Short connecting rod in the camera lift of a pipe crawler. It joins a ram that slides in a straight line to a lever that swings.

- Pins: 5 mm, 18 mm apart, one held fast in the ram and one in the lever. The rod turns on both.
- Both ends lie in forks with 8.1 mm slots.
- The ram's fork has its floor 6 mm behind the pin's centre; the lever's fork has its floor 11 mm from its pin.
- Swing: about 9 degrees against the ram, 55 degrees against the lever, a few times an hour.
- Load: up to 800 N, mostly pull.
- Dry hull, greased once at assembly.
- 200 a year.

Both pins are steel and fixed, so the rod is the bearing. Made of phosphor bronze it needs no bushes, for which there would hardly be room in an end this small.

It fills the forks at 8 mm thick, with 0.1 mm of side play. On a 5 mm pin that gives 800/(5 × 8) = 20 MPa of bearing pressure, which slow, greased bronze carries. The ends are rounded at 5 mm radius, 1 mm short of the ram's fork floor, so the rod is 10 mm wide. Beside the hole 39.6 mm² remains, again 20 MPa.

The rod is milled from bar, and both eyes are reamed to 5.05 mm in one set-up, which keeps them parallel; a twisted pair would bind in the forks. The sides stay straight, since waisting them would save nothing worth a cut.

The model, in CadQuery:

```python
"""Lift rod. Joins ram and lever"""

import cadquery as cq

PILOT = 0.05  # the eyes are so much wider than their pins
ROD_L = 18
ROD_W = 10
ROD_T = 8
KNUCKLE_PIN = 5

rod = (
    cq.Workplane("XY")
    .center(ROD_L / 2, 0)
    .slot2D(ROD_L + ROD_W, ROD_W)
    .extrude(ROD_T / 2, both=True)
)
eyes = (
    cq.Workplane("XY")
    .pushPoints([(0, 0), (ROD_L, 0)])
    .circle((KNUCKLE_PIN + PILOT) / 2)
    .extrude(ROD_T / 2, both=True)
)

result = rod.cut(eyes)
```
